This wall closes the right side of a drone's hub between two arms and keeps spray off the electronics. Measure from the hub's centre: x right, y back, z up from the lower plate's top face.

- Plates: faces at z = 0 and 44; the upper one is 2 mm thick. Their edge runs through (207, −155), (151, −98), (173, 121) and (207, 155), with 4 mm corners, then squarely across each arm 256 mm out. The wall mustn't stand proud of it.
- Arms leave at 45 degrees forward and back. Each needs an opening 27 mm to either side of its axis.
- A rubber seal 66 mm wide surrounds each arm, its outer face 254 mm out. The wall must keep it in.
- Lower plate: 3.4 mm holes at (147.5, −75) and (165.5, 95).
- Upper plate: slots 4.8 mm wide along x at the same two y positions, open outward and reaching in to x = 145.1 and 163.1.
- It goes on sideways, with both plates already in place. 100 a year.

Both plates are already fixed, so the wall must slide in along x. I make it 43.6 mm high for a 44 mm gap. Two pegs, 4 mm wide, enter the open slots of the upper plate and hold the top edge lengthwise and against a push inward. Outward, only the screwed posts hold it: a pull of 20 N at the top, 43.6 mm up, works against a lever of about 5 mm at the foot and puts some 90 N on each of two screws. Their threads in PA12 bear that, so only the bottom needs screws.

Two 8 mm posts stand over the lower holes, with 2.3 mm pilots for thread-forming screws. They merge with the wall, and a flat rib 3 mm thick joins them at mid-height to stiffen the long side.

The wall is 2 mm thick and follows the plates' edge. At each arm it turns the corner and stops 27 mm from the axis. That return lies just outside the seal, overlaps it by 6 mm and traps it.

The load is only handling and splashes, so PA12 is ample. Printed from powder, the bent outline, posts and pegs come in one piece, and 100 a year wouldn't repay a mould.

CAD program (CadQuery, mm):

```python
"""Right panel."""

import math
import cadquery as cq

TAPPING_PILOT = 2.3


def on_arm(angle, along, across=0):
    """Plan position of a point measured along an arm and to its left."""
    a = math.radians(angle)
    return along * math.cos(a) - across * math.sin(a), along * math.sin(a) + across * math.cos(a)


ARM_ANGLES = (45, 135, 225, 315)
PLATE = 2
HUB_GAP = 44
HUB_FRONT = -150
HUB_TAIL, TAIL_HALF, TAIL_ROOT_R = 234, 88, 25
LOBE_END, LOBE_HALF = 256, 37
HUB_SIDE, TAIL_ROOT = (176, 208), 206  # where the flank and the tail leave the lobes
SURROUND_WALL, ARM_WINDOW, PANEL_PLAY, PANEL_PEG = 2, 54, 0.4, 4
PANEL_POSTS = [(147.5, -75), (165.5, 95)]


def hub_block(height):
    """The hub's outline, extruded up from the lower plate."""
    front, back = ARM_ANGLES[3], ARM_ANGLES[0]
    right = [
        on_arm(front, -HUB_FRONT * math.sqrt(2) - LOBE_HALF, -LOBE_HALF),
        on_arm(front, LOBE_END, -LOBE_HALF),
        on_arm(front, LOBE_END, LOBE_HALF),
        on_arm(front, HUB_SIDE[0], LOBE_HALF),
        on_arm(back, HUB_SIDE[1], -LOBE_HALF),
        on_arm(back, LOBE_END, -LOBE_HALF),
        on_arm(back, LOBE_END, LOBE_HALF),
        on_arm(back, TAIL_ROOT, LOBE_HALF),
        (TAIL_HALF, HUB_TAIL),
    ]
    root_y = right[-2][1]
    return (
        cq.Workplane("XY")
        .polyline(right + [(-x, y) for x, y in reversed(right)])
        .close()
        .extrude(height)
        .edges("|Z")
        .filter(lambda e: abs(e.Center().y - root_y) > 1)
        .fillet(4)
        .edges("|Z")
        .filter(lambda e: abs(e.Center().y - root_y) < 1)
        .fillet(TAIL_ROOT_R)
    )


height = HUB_GAP - PANEL_PLAY
first, second = (cq.Vector(x, y, 0) for x, y in PANEL_POSTS)

windows = (
    cq.Workplane("XY")
    .polarArray(LOBE_END, ARM_ANGLES[0], 360, 4)
    .rect(10, ARM_WINDOW)
    .extrude(height)
)
walls = hub_block(height).faces("|Z").shell(-SURROUND_WALL).cut(windows)
side = cq.Workplane(obj=walls.solids(">X").val())

rib = cq.Workplane(
    cq.Plane((first + second) / 2 + cq.Vector(0, 0, height / 2), second - first, (0, 0, 1))
).box((second - first).Length, 7.6, 3)

posts = cq.Workplane("XY").pushPoints(PANEL_POSTS).circle(8 / 2).extrude(height)
pilots = cq.Workplane("XY").pushPoints(PANEL_POSTS).circle(TAPPING_PILOT / 2).extrude(10)

# pegs for the notches in the upper plate, which are open outward
pegs = (
    cq.Workplane("XY", origin=(0, 0, height))
    .pushPoints([(x + 5, y) for x, y in PANEL_POSTS])
    .rect(14, PANEL_PEG)
    .extrude(PLATE)
    .edges("|Z")
    .fillet(1.5)
    .intersect(hub_block(height + PLATE))
)

result = side.union(rib).union(posts).cut(pilots).union(pegs)
```
